The cam box of a tool magazine is greased twice a year through an opening in its iron frame, and we need the lid that keeps chips and coolant out in between. Taking the cam shaft's axis and the centre line as datum, the opening is 116 mm wide and runs from 35 mm above the axis down to the frame's bottom edge, 136 mm below it, where it is open; the milled seat around it is about 160 mm wide, reaches 61 mm up, and has four M6 threads, 66.5 mm either side, at 48 mm above and 87 mm below. A sloping sheet guard crosses the seat's plane 142.7 mm below the axis, the column's mounting plane lies 59 mm behind the seat, and 300 magazines are built a year, one lid each.

This lid carries no load and lies on a flat milled seat, so a flat plate is enough. I laser cut it from 1.9 mm DC01 sheet, which needs no tooling, then tumble off the burrs and powder coat it against coolant.

It measures 154 × 200 mm. That covers the seat by 19 mm on each side of the opening and 23 mm above it. The opening has no sill at the bottom, so the plate runs 6 mm past the frame's edge and stops 0.7 mm above the guard. Guard and lid together close the corner without touching.

The four holes are 6.6 mm for M6 screws, which gives 0.3 mm of play all round to suit the tapped holes. The plate weighs 15.4 × 20 × 0.19 cm × 7.85 g/cm³ = 0.46 kg, so one hand can hold it while the screws go in.

The model, in CadQuery:

```python
"""Access cover."""

import cadquery as cq

COVER_W, COVER_TOP, COVER_BOTTOM = 154, 58, -142
COVER_HOLES = [(x, y) for x in (-66.5, 66.5) for y in (48, -87)]
SHEET = 1.9  # 14 gauge

cover = (
    cq.Workplane("XY")
    .center(0, (COVER_TOP + COVER_BOTTOM) / 2)
    .rect(COVER_W, COVER_TOP - COVER_BOTTOM)
    .extrude(SHEET)
    .edges("|Z")
    .fillet(4)
)
holes = cq.Workplane("XY").pushPoints(COVER_HOLES).circle(6.6 / 2).extrude(SHEET)

result = cover.cut(holes)
```
